In our toggle clamp a hydraulic rod pushes one sliding crosshead, which spreads two drive links. Please design the crosshead. The push is at most 158 kN. Just before lock each link stands steeply and presses back with about 210 kN, still to be tested.

From the rod's axis:
- Rod end: M48 x 3, with a thin lock nut beyond it.
- Link pins: 45 mm, level, 128 mm above and below. Each link's eye is 110 mm wide with a radius of 38 mm. The pins turn in steel bushes, 55 mm outside and 50 mm long, on both sides of the eye.
- Guide rods: 60 mm, 295 mm to each side, in bronze bushes 72 mm outside. Travel is 375 mm.
- Position switches look at the operator's end from 352.5 mm out, and need a 2.5 mm gap.
- Each guide bush gets oil through an M8 x 1 union.

60 a year.

The two links press toward each other with 210 kN, more than the rod pushes. So the crosshead is a solid hub between two forks, with light arms out to the guide rods. That shape suits a steel casting, and the pattern pays at 60 a year.

Across the hub, beside the rod's hole, the links' force meets about (214 - 48) x 100 mm = 16,600 mm², or 13 MPa.

Each fork has a 112 mm gap for the 110 mm link. The cheeks are milled down to 80 mm from the axis, which leaves 10 mm under the edges of the link's eye. The hub's cast floor between them lies deeper, 70 mm from the axis, and needs no milling. 

The body is 100 mm thick, so that the guide bushes are long enough to keep it square and the rod gets 100 mm of thread. Overall width is 700 mm, which puts the end face 2.5 mm from the switches.

Faces, forks and bores are machined on one portal mill, so that pins and guides lie true to each other.

CAD program (CadQuery, mm):

```python
"""Crosshead."""

import cadquery as cq

SIDES = (-1, 1)  # the operator's side, the far side
STOCK, DRAFT = 4, 1.1  # sand castings: stock on the faces to be machined, draft in degrees
LUBE_PORT = (8, 1)
LUBE_WAY = 7
CROSS_PIN_Z = 128
SMALL_BUSH_D = 55
SMALL_BUSH_L = 50
CHEEK = (56, 166)
CROSS_T = 100
CROSS_HALF = 350
CROSS_HUB = 80
CROSS_GUIDE_Y = 295
CROSS_BUSH_D = 72
CROSS_GUIDES = [(s * CROSS_GUIDE_Y, 0) for s in SIDES]
CROSS_OIL_Z = 50


def outline(corners):
    """A sketch of corners (u, v) or (u, v, radius)."""
    points = [c[:2] for c in corners]
    section = cq.Sketch().polygon([*points, points[0]])
    for u, v, r in (c for c in corners if len(c) > 2):
        section = section.reset().vertices(cq.selectors.NearestToPointSelector((u, v, 0))).fillet(r)
    return section.reset()


def port_depth(thread):
    return round(thread[0] / 2 + 3 * thread[1] + 4)


def both(half):
    """The whole of an outline that is symmetric about u = 0, from its right half."""
    return [*half, *[(-c[0], *c[1:]) for c in half[::-1]]]


def crosshead_casting():
    """A beam with four ears, parted at x = 0."""
    half, end, tip, fork, ear = CROSS_T / 2 + STOCK, CROSS_HALF + STOCK, CROSS_PIN_Z + 45, CHEEK[0] - STOCK, CHEEK[0] + SMALL_BUSH_L + 1
    quarter = [(end, 55, 30), (CROSS_GUIDE_Y - 45, 55, 20), (CROSS_GUIDE_Y - 70, 40, 20), (ear + 25, 40, 20), (ear, 65, 20), (ear, 2 * tip), (fork, 2 * tip),
               (fork, CROSS_HUB - 10, 8)]
    section = outline(both([*[(y, -z, *r) for y, z, *r in quarter[::-1]], *quarter]))
    side = (
        cq.Workplane("XZ")
        .slot2D(2 * tip, 90, 90)
        .extrude(2 * end, both=True)
        .polyline(both([(40, -CROSS_HUB), (half, 14 - CROSS_HUB), (half, CROSS_HUB - 14), (40, CROSS_HUB)]))
        .close()
        .extrude(2 * end, both=True)
    )
    return (
        cq.Workplane("YZ")
        .placeSketch(section)
        .extrude(half, taper=DRAFT)
        .mirror("YZ", union=True)
        .intersect(side)
    )


head = crosshead_casting().intersect(cq.Workplane("XY").box(CROSS_T, 2 * CROSS_HALF, 4 * CROSS_PIN_Z))

for s in SIDES:
    fork = cq.Workplane("XY", origin=(0, 0, s * CROSS_HUB)).rect(CROSS_T, 2 * CHEEK[0]).extrude(s * 2 * CROSS_PIN_Z)
    # A fitting's thread in a face, and a drilling from there to the guide's bore
    face = cq.Workplane("XY", origin=(0, s * CROSS_GUIDE_Y, s * CROSS_OIL_Z))
    spotface = face.circle(18 / 2).extrude(s * (CROSS_HUB - CROSS_OIL_Z))
    port = face.circle(LUBE_PORT[0] / 2).extrude(-s * port_depth(LUBE_PORT))
    way = face.circle(LUBE_WAY / 2).extrude(-s * CROSS_OIL_Z)
    head = head.cut(fork).cut(spotface).cut(port).cut(way)

pins = (
    cq.Workplane("XZ")
    .pushPoints([(0, -CROSS_PIN_Z), (0, CROSS_PIN_Z)])
    .circle(SMALL_BUSH_D / 2)
    .extrude(CHEEK[1], both=True)
)
guides = cq.Workplane("YZ").pushPoints(CROSS_GUIDES).circle(CROSS_BUSH_D / 2).extrude(CROSS_T, both=True)
centre = cq.Workplane("YZ").circle(48 / 2).extrude(CROSS_T, both=True)

result = head.cut(pins).cut(guides).cut(centre)
```
